Please design the gear that turns the drive unit of a driverless fork truck through ±95° at up to 90°/s. Torque is 150 N m, with peaks of 300.

It lies on the inner ring of a slewing bearing. That ring has a 90 mm bore and is 147 mm across. The fixed outer ring begins just outside it at the same height, and must not be touched. Twelve M8 cap screws on a 112 mm circle go down through gear and ring into a gearbox.

The traction motor stands on top. It has a 69.96 mm spigot, 4 mm long, a flat flange of 166 mm, and four M8 screws on a 150 mm circle. Its shaft passes down the middle. The driving pinion has 18 teeth, module 2.5, 20°, and its axis is 122.5 mm away; its teeth begin 2 mm above the ring. 100 a year, greased, in some dust.

The centre distance fixes the teeth: 2 × 122.5 / 2.5 − 18 = 80, a pitch circle of 200 mm. At 300 N m the tooth force is 3 kN. On a 24 mm face the root sees about 3,000 / (24 × 2.5 × 0.43) = 116 MPa, so wear matters more than strength. I choose 42CrMo4, turned, hobbed and induction hardened.

The gear also joins motor, bearing and gearbox. A 5 mm spigot centres it in the ring, and a 70 mm bore centres the motor; both are ground last, so all three run true. It rests on a pad 136 mm across and 2 mm high, which lifts the toothed rim clear of the fixed ring.

The twelve screw heads lie under the motor's flange, so their counterbores are 9 mm deep for heads of 8. Four M8 threads through the rim hold the motor.

The model, in FreeCAD:

```python
"""Steering gear."""

import math

import FreeCAD as App
import Part
from FreeCAD import Vector

LEAD = 0.5  # lead-in chamfer
SLEW_BORE = 90
SLEW_IN_PCD = 112
MODULE = 2.5
GEAR_TEETH = 80
BACKLASH = 0.15
GEAR_W = 24
GEAR_PAD = 2
GEAR_PAD_D = 136
GEAR_SPIGOT = 5
GEAR_BORE = 70
GEAR_SINK = 9
MOTOR_PCD = 150
CLEAR = {3: 3.4, 4: 4.5, 5: 5.5, 6: 6.6, 8: 9, 10: 11, 12: 13, 16: 17.5}


def tan(degrees):
    return math.tan(math.radians(degrees))


def ring_of(diameter, count, start=0):
    return [(diameter / 2 * math.cos(a), diameter / 2 * math.sin(a)) for a in (math.radians(start + 360 * k / count) for k in range(count))]


def post(diameter, low, high, x=0, y=0):
    """A cylinder along z between two heights."""
    return Part.makeCylinder(diameter / 2, high - low, Vector(x, y, low))


def teeth(count):
    """An involute spur gear, 20 degrees, with a tooth on +x."""
    pitch = MODULE * count / 2
    base, root, tip = pitch * math.cos(math.radians(20)), pitch - 1.25 * MODULE, pitch + MODULE
    start = max(base, root + 0.35 * MODULE)

    def half(radius):
        pressure = math.acos(min(1, base / radius))
        return (math.pi * MODULE / 2 - BACKLASH) / (2 * pitch) + tan(20) - math.radians(20) - math.tan(pressure) + pressure

    def at(radius, angle):
        return Vector(radius * math.cos(angle), radius * math.sin(angle), 0)

    def spline(points):
        curve = Part.BSplineCurve()
        curve.interpolate(points)
        return curve.toShape()

    flank = [start + (tip - start) * k / 4 for k in range(5)]
    heel = [(root + (start - root) * u**2, 0.33 * MODULE * (1 - u) ** 1.6 / root) for u in (0, 0.35, 0.7, 1)]
    foot, step = half(root) + heel[0][1], 2 * math.pi / count
    edges = []
    for a in (k * step for k in range(count)):
        edges += [
            spline([at(r, a - half(r) - more) for r, more in heel]),
            spline([at(r, a - half(r)) for r in flank]),
            Part.LineSegment(at(tip, a - half(tip)), at(tip, a + half(tip))).toShape(),
            spline([at(r, a + half(r)) for r in reversed(flank)]),
            spline([at(r, a + half(r) + more) for r, more in reversed(heel)]),
            Part.LineSegment(at(root, a + foot), at(root, a + step - foot)).toShape(),
        ]
    return Part.Face(Part.Wire(edges))


spigot, top = (SLEW_BORE - 0.03) / 2, GEAR_PAD + GEAR_W

gear = teeth(GEAR_TEETH)
gear.translate(Vector(0, 0, GEAR_PAD))
gear = gear.extrude(Vector(0, 0, GEAR_W))
gear = gear.multiFuse([
    post(GEAR_PAD_D, 0, GEAR_PAD),
    post(2 * spigot, 0.5 - GEAR_SPIGOT, 0),
    Part.makeCone(spigot - 0.5, spigot, 0.5, Vector(0, 0, -GEAR_SPIGOT)),
]).removeSplitter()

gear = gear.cut(post(GEAR_BORE, -GEAR_SPIGOT, top))
gear = gear.cut(Part.makeCone(GEAR_BORE / 2, GEAR_BORE / 2 + LEAD, LEAD, Vector(0, 0, top - LEAD)))

for x, y in ring_of(SLEW_IN_PCD, 12):
    gear = gear.cut(post(CLEAR[8], 0, top, x, y))
    gear = gear.cut(post(2 * 7, top - GEAR_SINK, top, x, y))
for x, y in ring_of(MOTOR_PCD, 4, 45):
    gear = gear.cut(post(8, top - GEAR_W, top, x, y))

result = gear
Part.show(result)
```
